- Connects the last drive in a robot's forearm to the hollow wrist that it turns.
- Everything is measured from the drive's output face.
- Drive side: a pilot recess 23 mm across and 2.5 mm deep, six M3 threads on a 29.5 mm circle, and a 3 mm dowel hole on the same circle, midway between two of them.
- Wrist side: a socket of 54 mm bore and 12 mm depth, which begins at the output face. Four countersunk M4 holes point inward through its wall, equally spaced, 6.5 mm from that face.
- The wrist goes on last, and then hides the drive's screws.
- Peak torque is 32 N m. A 3 kg load hangs 71 mm beyond the face.
- Quantity: 100 a year, for dry indoor use.

Since the wrist hides the drive's screws, the two joints have to be made one after the other. The hub is first screwed to the output from its open end; the wrist then slides over it and is screwed from the side.

It is a shallow cup turned from 6061, 53.96 mm outside and 12 mm high. A 22.96 mm spigot, 2 mm high, centres it in the drive. The 4 mm web takes six countersunk M3 screws and the dowel. The 40 mm bore leaves room for a driver on every head.

The rim is 7 mm thick, which gives the four radial M4 screws 7 mm of thread. At 32 N m each carries 32 / 0.027 / 4 = 296 N, and each M3 32 / 0.01475 / 6 = 362 N. A 16 mm hole opens the middle of the web.

The model, in build123d:

```python
"""Arm hub. Screwed to the forearm's output, then held in the wrist by four radial screws.

The drive's output face lies at z = 5, and +z points to the wrist.
"""

import math
from dataclasses import dataclass
from build123d import *

PITCH = {2: 0.4, 2.5: 0.45, 3: 0.5, 4: 0.7, 5: 0.8, 6: 1, 8: 1.25}  # ISO metric coarse
CLEARANCE = {2: 2.4, 2.5: 2.9, 3: 3.4, 4: 4.5, 5: 5.5, 6: 6.6}  # ISO 273 medium
SUNK_HEAD = 2.24  # ISO 10642, times the thread
BEARINGS = {"688": (8, 16, 5), "6800": (10, 19, 5), "6801": (12, 21, 5), "6810": (50, 65, 7)}
PRESS = 0.02  # a reamed hole lies this far under its pin, or over it for a slip fit
SLIP = 0.04  # comes off each spigot
LEAD = 0.5  # lead-in chamfers
BOARD = 1.6  # circuit boards
HOUSING_LIP = 3  # front cap and shim, over the output bearing
CARRIER_GAP = 0.3  # before the flange's spigot, so that the screws clamp the narrowest inner ring
OUTPUT = 5  # the output face
SPIGOT = 2  # of the driven link, in the pilot
BULKHEAD = 4
CUP_WEB = 5
MAGNET_ROOM = 3  # between rotor cup and board: magnets, air and the encoder chips
COVER_WALL = 1.5
GEAR_PIN = (3, 12)  # three lie along the ring gear, half in it and half in the housing
ENCODER_MAGNET = (4, 2)  # diametral: beside the steel sun it gives the output's chip 56 mT, 44 to 71 with the gap 0.3 off


@dataclass(frozen=True)
class Drive:
    """One size of integrated actuator."""

    name: str
    d: float  # housing
    roller: tuple  # crossed roller bearing: bore, outside, width
    gear: float  # length of the ring gear
    ratio: int
    motor: tuple  # stator outside, stack, length over the windings, stator bore, rotor bore
    bearing: str  # of the rotor
    hub: float  # round the rotor bearings
    screw: int  # at housing face, output and carrier
    mount: float  # bolt circle of the housing face
    flange: float
    bolts: float  # bolt circle of the output
    pilot: float
    dowel: int
    carrier: tuple  # circle of its screws and pins, pin diameter
    cover: tuple  # bolt circle, screw, dome, width and height of its bevel
    torque: tuple  # N m at the output: all day, peak
    speed: int  # degrees a second
    based_on: object = None  # the size whose output end, board and cover it shares

    family = property(lambda self: self.based_on or self)
    gear_at = property(lambda self: HOUSING_LIP + self.roller[2])
    flange_end = property(lambda self: HOUSING_LIP + self.roller[2] / 2 - CARRIER_GAP)
    grooves = property(lambda self: self.gear_at + GEAR_PIN[1] + 0.3)  # for the ring gear's pins
    bulkhead_at = property(lambda self: self.gear_at + self.gear)
    coil_at = property(lambda self: self.bulkhead_at + BULKHEAD + 0.5)
    stack_at = property(lambda self: self.coil_at + (self.motor[2] - self.motor[1]) / 2)
    board_at = property(lambda self: self.coil_at + self.motor[2] + 1)
    cup_end = property(lambda self: self.board_at - MAGNET_ROOM)
    hub_end = property(lambda self: self.cup_end - CUP_WEB - 0.5)
    spacer = property(lambda self: self.hub_end - self.bulkhead_at - 2 * BEARINGS[self.bearing][2])  # between the rotor bearings
    pin_end = property(lambda self: self.cup_end - ENCODER_MAGNET[1] / 2)
    pin = property(lambda self: 5 * math.ceil(self.pin_end / 5 - 0.2))  # stock length of the encoder's, 7 or more of it in the flange
    length = property(lambda self: self.board_at + BOARD)
    board = property(lambda self: self.d - 1)
    room = property(lambda self: self.cover[2] - 2 * COVER_WALL)  # under the cover, for the board's parts and outer copper
    dowels = property(lambda self: self.cover[0] - 1)  # circle of the cover's
    rollers = property(lambda self: (self.roller[0] + self.roller[1]) / 2)
    phases = property(lambda self: self.motor[3] + 3.4)  # circle of the winding's leads
    sensor = property(lambda self: self.motor[0] - 7)  # circle of its thermistor's leads
    waist = property(lambda self: self.motor[0] + 4)  # of the housing
    grip = property(lambda self: 7 if self.screw == 3 else 9)  # thread in the housing face


SMALL = Drive("Small", 60, (25, 41, 8), 15, 30, (50, 14, 22, 35, 26), "688", 21, 3, 51, 36, 29.5, 23, 3, (15, 4), (56, 2, 51.5, 1, 1), (11, 32), 970)
HUB = (54, 12, 4, 6.5)  # diameter, height, web, height of its screws
CUT = Mode.SUBTRACT
BELOW, ABOVE = (Align.CENTER, Align.CENTER, Align.MAX), (Align.CENTER, Align.CENTER, Align.MIN)
ORIGIN = Location()


def circle_of(at, d, z=0, count=6, start=30):
    """Places on a bolt circle."""
    return [at * Rot(0, 0, start + k * 360 / count) * Pos(d / 2, 0, z) for k in range(count)]


def radial(at, d, z):
    """Four places round a tube, facing out."""
    return [spot * Rot(0, 90, 0) for spot in circle_of(at, d, z, 4, 45)]


def turned(*points, mode=Mode.ADD):
    """Revolves the outline (radius, z) about z; a third number rounds that corner."""
    with BuildSketch(Plane.XZ) as section:
        outline(*points)
    revolve(section.sketch, Axis.Z, mode=mode)


def outline(*points, mode=Mode.ADD):
    """A polygon in the open sketch; a third number rounds that corner."""
    face = Face(Wire.make_polygon([p[:2] for p in points]))
    for x, y, r in (p for p in points if len(p) == 3):
        face = face.fillet_2d(r, [face.vertices().sort_by_distance((x, y, 0))[0]])
    add(face if face.normal_at().Z > 0 else -face, mode=mode)


def ring(outside, bore, z0, z1, lead=0):
    """A plain ring about z, with its outer edges broken."""
    r = outside / 2
    rim = [(r - lead, z0), (r, z0 + lead), (r, z1 - lead), (r - lead, z1)] if lead else [(r, z0), (r, z1)]
    turned((bore / 2, z0), *rim, (bore / 2, z1))


def peg(spots, d, height, lead=0):
    """Round bosses that stand on the places, with a lead-in at the tip."""
    with Locations(*spots):
        Cylinder(d / 2, height - lead, align=ABOVE)
        if lead:
            with Locations((0, 0, height - lead)):
                Cone(d / 2, d / 2 - lead, lead, align=ABOVE)


def drilled(spots, d, depth, lead=0):
    """Holes that go down from the places, with a lead-in at the mouth."""
    with Locations(*spots):
        Cylinder(d / 2, depth, align=BELOW, mode=CUT)
        if lead:
            Cone(d / 2, d / 2 + lead, lead, align=BELOW, mode=CUT)


def tapped(spots, m, depth, blind=True):
    """Threads at their major diameter; a blind one is drilled three pitches deeper."""
    drilled(spots, m, depth)
    if blind:
        drilled(spots, round(m - PITCH[m], 1) if m > 2.5 else m - PITCH[m], depth + 3 * PITCH[m])


def countersunk(spots, m, depth, height=0):
    """Clearance holes for countersunk screws whose heads lie level with the places, and room above them."""
    head, hole = SUNK_HEAD * m / 2, CLEARANCE[m] / 2
    drilled(spots, 2 * hole, depth)
    with Locations(*spots):
        Cone(hole, head, head - hole, align=BELOW, mode=CUT)
        if height:
            Cylinder(head, height, align=ABOVE, mode=CUT)


def output_seat(at, size, thickness, spigot=True):
    """Spigot, screw holes and dowel hole of a link on an actuator's output."""
    if spigot:
        peg([at * Pos(0, 0, OUTPUT) * Rot(180, 0, 0)], size.pilot - SLIP, SPIGOT, LEAD)
    countersunk(circle_of(at, size.bolts, OUTPUT + thickness), size.screw, thickness)
    drilled([at * Pos(size.bolts / 2, 0, OUTPUT + thickness)], size.dowel - PRESS, thickness)


d, height, web, screws = HUB
with BuildPart() as hub:
    ring(d - SLIP, 0, OUTPUT, OUTPUT + height, LEAD)
    drilled([Pos(0, 0, OUTPUT + height)], d - 14, height - web)
    output_seat(ORIGIN, SMALL, web)
    drilled([Pos(0, 0, OUTPUT + web)], 16, web + SPIGOT)
    tapped(radial(ORIGIN, d + 1, OUTPUT + screws), 4, 9, blind=False)

result = hub.part
```
